- One of two side hinges between the forearm shell and upper-arm cuff of a prosthetic arm. It should also help to straighten the arm.
- Datum: elbow axis, with y outward from the arm's middle.
- Both shells have lugs from y = 44 to 58. Each has a round pocket, 10.5 mm across and 18 mm from the axis, with a neck 6.2 mm wide that guides up to 10.5 mm from the pocket's centre. A shallow groove runs round each pocket at y = 51.
- Below the hinge the shells leave a rounded triangular gap, which should not gape. A foam gusset, which joins the liners of both shells, runs behind it.
- Motion: 0 to 90°. Draw it at 66°.
- Load: cords behind the elbow press the shells together, with 79 N on this hinge in normal use and 128 N at worst.
- Fitted by hand, without tools. Sweat and rain.
- 12 a year.

A hinge that is also a spring calls for one flexible piece. It is cast by hand in polyurethane rubber of 95 Shore A. The mould that is used casts it straight, so it pushes the arm open; it is drawn here as the elbow bends it at 66°.

Two 10.5 mm round ends fill the pockets, and a web 6 mm thick and 14 mm wide joins them. Between the necks 15 mm are free to bend. At 90° the skin of the web stretches by 3 × 1.57 / 15 = 31%, which this rubber bears. A thinner web would bend more easily but sway sooner under the 128 N. I estimate that this one sways at 250 N, or 170 N after creep.

A bead 0.3 mm high round each end snaps into the pocket's groove. It is low enough to go in by hand with soap. A 3 mm tab hangs from the waist into the gap and curves inward with the shells. It widens to 14 mm and has two fine grooves across its neck. It fills only part of the gap: 21 mm from the axis the shells' edges stand 23 mm apart in the straight arm, and 42 mm at 66°. The foam gusset covers the rest. The tab is drawn leaning 9° toward the forearm; the real one turns with the waist, by half the bend, and at 66° leans 33° toward the upper arm.

CAD program (CadQuery, mm):

```python
"""Inner elbow link. The hinge on the little finger's side, in the elbow's frame, bent through angle. It is free when straight, and so helps to open the hand."""

import math
import cadquery as cq

ELBOW_ANGLE = 66
LUG_IN = 44
LUG_OUT = 58
ELBOW_REACH, ELBOW_BALL, ELBOW_WEB, ELBOW_BEND = 18, 10.5, 6, 9
ELBOW_Y = (LUG_IN + LUG_OUT) / 2
BEAD_H, BEAD_W = 0.3, 2  # a low bead round each ball goes in by hand, wetted with soap, and snaps into a groove in its keyhole
TAB_OUTLINE = [(4.5, 0), (4, -9), (7, -21), (7, -25)]  # half the tab's width, by its height
TAB_T, TAB_BOW_FROM, TAB_BOW_R = 3, -5, 29  # under its neck it curves in with the shells
TAB_LEAN = 9  # drawn so far toward the forearm at 66 degrees; the real tab turns with the waist, 33 degrees toward the upper arm
TAB_GROOVES, TAB_GROOVE_D = (-5.5, -8), 1  # two fine grooves across its neck


def sin(degrees):
    return math.sin(math.radians(degrees))


def cos(degrees):
    return math.cos(math.radians(degrees))


def tan(degrees):
    return math.tan(math.radians(degrees))


def dog_bone(reach, ball, web, bend, angle):
    """A link without its beads: one ball at -x, the other turned up through angle about the origin."""
    near, far = (-reach, 0), (reach * cos(angle), reach * sin(angle))
    half_width = (LUG_OUT - LUG_IN) / 2
    return (
        cq.Workplane("XZ", origin=(0, ELBOW_Y, 0))
        .moveTo(*near)
        .lineTo(-bend, 0)
        .tangentArcPoint((bend * cos(angle), bend * sin(angle)), relative=False)
        .lineTo(*far)
        .offset2D(web / 2)
        .extrude(half_width, both=True)
        .pushPoints([near, far])
        .circle(ball / 2)
        .extrude(half_width, both=True)
    )


def bead():
    """The bead of an elbow link's ball. Its flanks slope, so that it leads itself in."""
    foot, crest = ELBOW_BALL / 2 - BEAD_H, ELBOW_BALL / 2 + BEAD_H
    flank = [(0, BEAD_W), (foot, BEAD_W), (crest, BEAD_H)]
    points = [(r, ELBOW_Y - y) for r, y in flank] + [(r, ELBOW_Y + y) for r, y in flank[::-1]]
    return cq.Workplane("XY").polyline(points).close().revolve(360, (0, 0, 0), (0, 1, 0))


def tab_middle(end):
    """The middle of a tab's thickness down to the height end, as (y, z): level with the link's beads at its root, then bowed inward."""
    end_y = ELBOW_Y - TAB_BOW_R + math.sqrt(TAB_BOW_R**2 - (end - TAB_BOW_FROM) ** 2)
    return (
        cq.Workplane("YZ")
        .moveTo(ELBOW_Y, ELBOW_BEND)
        .lineTo(ELBOW_Y, TAB_BOW_FROM)
        .tangentArcPoint((end_y, end), relative=False)
    )


def tab(angle):
    """A thin flap that hangs from a link's waist into the gap between the shells."""
    root = (TAB_OUTLINE[0][0], ELBOW_BEND * tan(angle / 2) + 1)
    face = (
        cq.Workplane("XZ", origin=(0, ELBOW_Y, 0))
        .polyline([(-x, z) for x, z in TAB_OUTLINE] + TAB_OUTLINE[:0:-1] + [root])
        .close()
        .extrude(LUG_OUT - LUG_IN, both=True)
        .edges("|Y")
        .filter(lambda e: e.Center().z < -1)
        .fillet(1.5)
    )
    bow = tab_middle(TAB_OUTLINE[-1][1] - TAB_T).offset2D(TAB_T / 2).extrude(ELBOW_REACH, both=True)
    grooves = (
        cq.Workplane("YZ")
        .pushPoints([(ELBOW_Y + TAB_T / 2, z) for z in TAB_GROOVES])
        .circle(TAB_GROOVE_D / 2)
        .extrude(ELBOW_REACH, both=True)
    )
    return face.intersect(bow).cut(grooves)


angle = ELBOW_ANGLE

result = (
    dog_bone(ELBOW_REACH, ELBOW_BALL, ELBOW_WEB, ELBOW_BEND, angle)
    .union(bead().translate((-ELBOW_REACH, 0, 0)))
    .union(bead().translate((ELBOW_REACH * cos(angle), 0, ELBOW_REACH * sin(angle))))
    .union(tab(angle).rotate((0, 0, 0), (0, 1, 0), TAB_LEAN * angle / ELBOW_ANGLE))
)
```
